Please design the moving half of the shoulder joint's hard stop. It rides on the reducer's output ring and meets a fixed steel block when the controller fails to stop the arm.

Angles count from upright, forward positive, with the arm upright. The arm works from −64 to 165° and must stop 2.5° beyond each end. The block fills 237.5 to 259.5°, radius 55.5 to 68 mm. Along the axis it spans −5.5 to 4.5 mm from the ring's face, positive towards the arm. The ring is 110 mm outside, with M4 screw holes on 102 mm every 30° from 15°; those screws run on into the arm. A fixed boss fills the middle to radius 45.3 mm. The drive's peak is 110 N m. After a full-speed crash the part may be scrapped. We build 400 a year.

The block and the travel fix the two ends: −100.5 + 66.5 = −34° and 237.5 − 167.5 = 70°. That makes a curved dog of 104°, which covers three of the ring's screws.

At about 59 mm radius, 110 N m is 1.9 kN. A plain 4 mm web on the ring's face would meet the block over only 4 mm. So I add a rim that reaches 6 mm along the ring's outside, 0.1 mm clear of it. Contact is then 8.5 × 7.5 mm, at 29 MPa. The push lands on one end of the dog, its line 33 mm off the middle of the three M4 screws, so they share it unevenly: the nearest takes about 1.7 kN. By friction an M4 of class 12.9 grips only about 1 kN, so the dog can shift within the play of its holes. The screws then hold it in shear, where even class 8.8 bears about 4 kN. After such a blow, renew them with the dog.

The step makes it a milled piece, in S235, which dents rather than cracks. The outside radius is 63 mm, and the inside is 46.5 mm to miss the boss.

The model, in FreeCAD:

```python
"""J2 stop dog. z = 0 on the face of the reducer's ring."""

import FreeCAD as App
import Part
from FreeCAD import Vector
from math import atan2, cos, degrees, radians, sin

CLEARANCE = {3: 3.4, 4: 4.5, 5: 5.5, 6: 6.6}


def polar(r, angle):
    return r * cos(radians(angle)), r * sin(radians(angle))


def circle(pcd, count, phase=0):
    return [polar(pcd / 2, phase + 360 * k / count) for k in range(count)]


# A flat strain wave unit, size 25
outer, outer_pcd, count, m, outer_phase = 110, 102, 12, 4, 15
start, end = -34, 70
DOG_WEB, DOG_RIM, DOG_OUT, DOG_IN = 4, 6, 8, 4.5


def dog_holes():
    return [(x, y) for x, y in circle(outer_pcd, count, outer_phase) if start < degrees(atan2(y, x)) < end]


def sector(radii, start, end, z=0):
    inner, outer = [[Vector(*polar(r, a), z) for a in (start, (start + end) / 2, end)] for r in radii]
    return Part.Face(
        Part.Wire(
            [
                Part.Arc(*outer).toShape(),
                Part.LineSegment(outer[-1], inner[-1]).toShape(),
                Part.Arc(*reversed(inner)).toShape(),
                Part.LineSegment(inner[0], outer[0]).toShape(),
            ]
        )
    )


def dog_sector(inner, z=0):
    return sector((inner, outer / 2 + DOG_OUT), start, end, z)


web = dog_sector(outer_pcd / 2 - DOG_IN, -DOG_WEB).extrude(Vector(0, 0, DOG_WEB))
rim = dog_sector(outer / 2 + 0.1).extrude(Vector(0, 0, DOG_RIM))
dog = web.fuse(rim).removeSplitter()
holes = [Part.makeCylinder(CLEARANCE[m] / 2, DOG_WEB + 2, Vector(x, y, -DOG_WEB - 1)) for x, y in dog_holes()]

result = dog.cut(holes)
Part.show(result)
```
